- Holds the servo motor of a robot's forearm rotation and sets the tension of a short toothed belt.
- Origin on the motor's axis; Y is the direction in which the belt is tensioned.
- The motor has a 60 mm square flange 6 mm thick, a 50 mm pilot and four M5 screws on a 70 mm circle at 45°.
- The housing offers two flat seats with M5 threads at X = ±36 mm, Y = 6 mm. Their screws go in from the motor's side, with heads 8.5 mm across.
- The motor must be adjustable by 3 mm each way.
- The belt's pulley, 30 mm across, begins 4.5 mm from the motor's face.
- Belt pull at peak torque: 1.92 N m at 13.4 mm radius.
- Purged, dry room; 400 a year.

Both sets of screws go in from the motor's side. The slots lie at X = ±36 mm, so an 8.5 mm head clears the 30 mm half-width of the motor by 1.75 mm, and the fitter can slacken the plate with the motor in place.

Each slot is 5.5 mm wide and gives 3 mm of travel both ways. A 50.3 mm hole takes the pilot and leaves the pulley free to reach into the plate. The outline is a taut band round the four threads and the slot ends, 86 by 62.5 mm, with at least 4 mm of steel round each.

A peak pull of 1.92 / 0.0134 = 143 N is light for 4.76 mm S235, and that thickness gives the M5 threads almost six turns. A laser cuts the blank, a jig guides the taps, and the plate is zinc-plated.

The model, in FreeCAD:

```python
"""Roll motor plate."""

import math
import FreeCAD as App
import Part
from FreeCAD import Vector

CLEAR = {3: 3.4, 4: 4.5, 5: 5.5, 6: 6.6, 8: 9, 10: 11, 16: 18}
THICK_SHEET = 4.76
ROLL_PLATE_TRAVEL = 3
ROLL_FRAME = "short 60"
FRAME = {80: (80, 70, 90, 6, 19, 28, 8, 36, 24), 60: (60, 50, 70, 5, 14, 30, 6, 36, 24), ROLL_FRAME: (60, 50, 70, 5, 14, 16, 6, 36, 24),
         40: (40, 30, 46, 4, 8, 16, 5, 28, 20)}


def ring(count, d, start=0):
    """Places on a bolt circle."""
    return [polar(d / 2, start + k * 360 / count) for k in range(count)]


def polar(r, angle):
    return r * math.cos(math.radians(angle)), r * math.sin(math.radians(angle))


ROLL_PLATE_SLOTS = [(-36, 6), (36, 6)]


def joined(runs):
    """A sketch of arcs (three points) and corners (one), with straights between them."""
    edges = []
    for run, following in zip(runs, runs[1:] + runs[:1]):
        if len(run) == 3:
            edges.append(Part.Arc(*run).toShape())
        if (run[-1] - following[0]).Length > 1e-6:
            edges.append(Part.LineSegment(run[-1], following[0]).toShape())
    return Part.Face(Part.Wire(edges))


def wrap(*circles):
    """The sketch that a band makes round circles (x, y, r), taken anticlockwise."""
    leave = [math.degrees(math.atan2(b[1] - a[1], b[0] - a[0]) - math.acos((a[2] - b[2]) / math.dist(a[:2], b[:2])))
             for a, b in zip(circles, circles[1:] + circles[:1])]
    return joined([[Vector(x, y, 0) + Vector(*polar(r, leave[k - 1] + f * ((leave[k] - leave[k - 1]) % 360)), 0) for f in (0, 0.5, 1)]
                   for k, (x, y, r) in enumerate(circles)])


def motor_screws(frame):
    return ring(4, FRAME[frame][2], 45)[::2 if frame == 40 else 1]


def flat_piece(sketch, thickness, spots, d, window):
    piece = sketch.extrude(Vector(0, 0, thickness))
    holes = [Part.makeCylinder(d / 2, thickness, Vector(x, y, 0)) for x, y in spots]
    holes.append(Part.makeCylinder(window / 2, thickness))
    return piece.cut(holes)


def slotted_plate(sketch, frame, slots, travel):
    """Slides on its slots to tension a belt"""
    plate = flat_piece(sketch, THICK_SHEET, motor_screws(frame), FRAME[frame][3], FRAME[frame][1] + 0.3)
    for x, y in slots:
        slot = wrap((x, y - travel, CLEAR[5] / 2), (x, y + travel, CLEAR[5] / 2))
        plate = plate.cut(slot.extrude(Vector(0, 0, THICK_SHEET)))
    return plate


rounds = [*((x, y, 6.5) for x, y in motor_screws(ROLL_FRAME)),
          *((x, y + way * ROLL_PLATE_TRAVEL, 7) for x, y in ROLL_PLATE_SLOTS for way in (-1, 1))]

result = slotted_plate(wrap(*sorted(rounds, key=lambda c: math.atan2(c[1], c[0]))), ROLL_FRAME, ROLL_PLATE_SLOTS, ROLL_PLATE_TRAVEL)
Part.show(result)
```
